Design the conductor that feeds the anode of a small ionizer: up to 10 mA, under 200 V, in high vacuum, baked at 200 °C.

Heights are from its lower end, z = 0. There a connector with a 2.1 mm bore grips it up to z = 5.5, 24 mm off the instrument's axis. At the top a terminal with a 2.1 mm bore grips it from z = 285.7 to 289.7, at the same angle but 10.5 mm off the axis.

On that inner line it passes an earthed plate with a 4.2 mm hole (z = 119.5 to 124.5), two ceramic rings with 2.8 mm holes (124.5 to 138.5 and 255.7 to 269.7), and 4.2 mm holes in two more plates, up to z = 283.6. An earthed bracket blocks the inner line below z = 52. The conductor is threaded in from below. We need 300 a year.

The current is tiny, so resistance doesn't matter; stiffness and clean vacuum behaviour do. I use 2 mm 304L wire, cut and bent, which fits both 2.1 mm bores.

The wire has to step 13.5 mm inward between connector and plates. Stepping in low would run into the bracket, so it goes straight up to z = 89, leans in at 30 degrees from the vertical, and is upright again by z = 116.5, 3 mm below the first plate. From there to its end at z = 289.7 it is straight, so it can be pushed up through every hole in one movement.

Both bends have an 8 mm radius, four wire diameters, which is easy on the wire and on a plain bending tool. In the 4.2 mm holes the wire has 1.1 mm round it; the ceramic rings keep it near the middle. Chamfers of 0.4 mm on both ends help it into the bores.

The part in FreeCAD (millimetres):

```python
"""Anode lead."""

from math import radians, tan, sin, cos

import FreeCAD as App
import Part
from FreeCAD import Vector

CF63_T = 17.5
KNIFE_FLOOR = 1.2
CAN_H = 57
ROD_L = 150
ROD_GAP = 1
EXIT_T = 6
EXIT_RECESS = 1
ENTRANCE_ROOF = 5
POST_L = 137
FILTER_L = ROD_L + 2 * ROD_GAP
PIN_D = 2
PIN_R = 24
PIN_POINT = 0.4
LEAD_R = 10.5
LEAD_FOOT = 17.5
JOGGLE_Z, JOGGLE_ANGLE, JOGGLE_R = 91, 30, 8
PLATE_T = 0.61
BUSH_H = 1.5
TERMINAL_H = 4
Z_SEAL = CAN_H + CF63_T
Z_FLOOR = Z_SEAL - KNIFE_FLOOR
Z_LEADS = Z_FLOOR + LEAD_FOOT
Z_EXIT = Z_FLOOR + POST_L
Z_FILTER = Z_EXIT + EXIT_T - EXIT_RECESS
Z_SOURCE = Z_FILTER + FILTER_L + ENTRANCE_ROOF
Z_FOCUS = Z_SOURCE + BUSH_H
Z_ANODE = Z_FOCUS + PLATE_T + BUSH_H
Z_GRID = Z_ANODE + PLATE_T
top = Z_GRID + TERMINAL_H

step = PIN_R - LEAD_R
rise = step / tan(radians(JOGGLE_ANGLE))
length = top - Z_LEADS

# Each bend starts and ends one tangent length from its corner
angle = radians(JOGGLE_ANGLE)
tangent = JOGGLE_R * tan(angle / 2)
slant = Vector(-sin(angle), 0, cos(angle))
to_mid = Vector(cos(angle / 2), 0, sin(angle / 2)) * JOGGLE_R
corner1 = Vector(0, 0, JOGGLE_Z)
corner2 = Vector(-step, 0, JOGGLE_Z + rise)

p1 = corner1 - Vector(0, 0, tangent)
p2 = corner1 + slant * tangent
p3 = corner2 - slant * tangent
p4 = corner2 + Vector(0, 0, tangent)
mid1 = p1 - Vector(JOGGLE_R, 0, 0) + to_mid
mid2 = p4 + Vector(JOGGLE_R, 0, 0) - to_mid

path = Part.Wire([
    Part.LineSegment(Vector(0, 0, 0), p1).toShape(),
    Part.Arc(p1, mid1, p2).toShape(),
    Part.LineSegment(p2, p3).toShape(),
    Part.Arc(p3, mid2, p4).toShape(),
    Part.LineSegment(p4, Vector(-step, 0, length)).toShape(),
])
profile = Part.Wire([Part.makeCircle(PIN_D / 2)])
lead = path.makePipeShell([profile], True, False)

ends = [e for e in lead.Edges
        if abs(e.CenterOfMass.z) < 0.01 or abs(e.CenterOfMass.z - length) < 0.01]
lead = lead.makeChamfer(PIN_POINT, ends)

result = lead
Part.show(result)
```
